The welded base frame of a gas cart, made of 30 mm square steel tube, needs a floor that fills the 540 x 540 mm between its rails, level with their tops, and carries the control gear. Measured from the floor's middle, the gear's mounting plate is 460 mm wide, reaches from 184 mm in front to 254 mm behind, weighs about 5 kg with its gear, and has 4.5 mm foot holes at 0 and ±200 mm sideways, 174 mm in front and 244 mm behind. The cart turns up to 230 V x 0.5 A = 115 W into heat and has outlet slots at its rear, so cool air must enter from below in front of the plate; castor pads in the corners lie 30 mm under the floor's surface, and 40 floors are needed a year.

Three jobs meet here: carrying 5 kg of gear, bracing the base frame and letting air in. A tray of 1.5 mm DC01, turned upside down, does all three. It measures 540 x 540 mm, and its 18 mm rims lie against the rails, where they can be welded. That leaves no play to drop it into a finished frame, so the four rails are set against the floor first and then welded to it and to each other. The rims end 12 mm above the castor pads. Once welded in, the flat sheet keeps the frame from going out of square.

Six 3.3 mm holes match the mounting plate's feet. They take 4.2 mm tapping screws, so nobody has to hold nuts under the cart.

Fifteen slots of 60 x 5 mm lie in three rows, from about 198 to 232 mm in front of the middle. The plate starts at 184 mm and leaves them open. Together they give about 44 cm² for cooling air, yet each is too narrow for a finger.

Laser and press brake suit 40 pieces a year.

The model, in FreeCAD:

```python
"""Cart floor."""

import math

import FreeCAD as App
import Part
from FreeCAD import Vector

UP = Vector(0, 0, 1)


def pm(size, middle=0):
    return middle - size, middle + size


def grid(xs, ys):
    return [(x, y) for x in xs for y in ys]


def row(pitch, count, middle=0):
    return [middle + pitch * (k - (count - 1) / 2) for k in range(count)]


def vents(columns, rows, x, y):
    return grid(row(VENT_PITCH[0], columns, x), row(VENT_PITCH[1], rows, y))


def about(middles, spots):
    return [(u + x, v + y) for u, v in middles for x, y in spots]


SHEET = 1.5
PILOT = 3.3  # for 4.2 tapping screws
VENT_SLOT, VENT_PITCH = (60, 5), (80, 14)
CUBE = 600
BAR = 30
SPAN = CUBE - 2 * BAR
DECK_RIM = 18
CART_FLOOR_VENTS = vents(5, 3, 0, -215)
GEAR_Y = 35
GEAR_FOOT = grid(row(200, 3), pm(209))


def holes(d, start, end, spots):
    return [Part.makeCylinder(d / 2, end - start, Vector(x, y, start)) for x, y in spots]


def slots(length, width, start, end, spots):
    r = width / 2
    half = length / 2 - r
    a, b = Vector(-half, -r, start), Vector(half, -r, start)
    c, d = Vector(half, r, start), Vector(-half, r, start)
    outline = Part.Wire([
        Part.LineSegment(a, b).toShape(),
        Part.Arc(b, Vector(half + r, 0, start), c).toShape(),
        Part.LineSegment(c, d).toShape(),
        Part.Arc(d, Vector(-half - r, 0, start), a).toShape(),
    ])
    slot = Part.Face(outline).extrude(Vector(0, 0, end - start))
    return [slot.translated(Vector(x, y, 0)) for x, y in spots]


def pan(span, rim, t):
    """A square floor with rims folded down, relieved and closed at the corners."""
    reach = span / 2
    flat = reach - 2 * t
    floor = Part.makeBox(2 * flat, 2 * flat, t, Vector(-flat, -flat, -t))

    # front bend, with an inside radius of one thickness
    s = math.sqrt(0.5)
    a, b = Vector(-flat, -flat, 0), Vector(-flat, -reach, -2 * t)
    c, d = Vector(-flat, -reach + t, -2 * t), Vector(-flat, -flat, -t)
    outer = Vector(-flat, -flat - 2 * t * s, -2 * t + 2 * t * s)
    inner = Vector(-flat, -flat - t * s, -2 * t + t * s)
    section = Part.Wire([
        Part.Arc(a, outer, b).toShape(),
        Part.LineSegment(b, c).toShape(),
        Part.Arc(c, inner, d).toShape(),
        Part.LineSegment(d, a).toShape(),
    ])
    bend = Part.Face(section).extrude(Vector(2 * flat, 0, 0))

    # front rim, reaching almost to its neighbours
    half = reach - t - 0.15
    flange = Part.makeBox(2 * half, t, rim - 2 * t, Vector(-half, -reach, -rim))

    sides = [part.rotated(Vector(0, 0, 0), UP, 90 * side) for side in range(4) for part in (bend, flange)]
    return floor.multiFuse(sides).removeSplitter()


floor = pan(SPAN, DECK_RIM, SHEET)
cuts = holes(PILOT, -SHEET, 0, about([(0, GEAR_Y)], GEAR_FOOT))
cuts += slots(*VENT_SLOT, -SHEET, 0, CART_FLOOR_VENTS)

result = floor.cut(cuts)
Part.show(result)
```
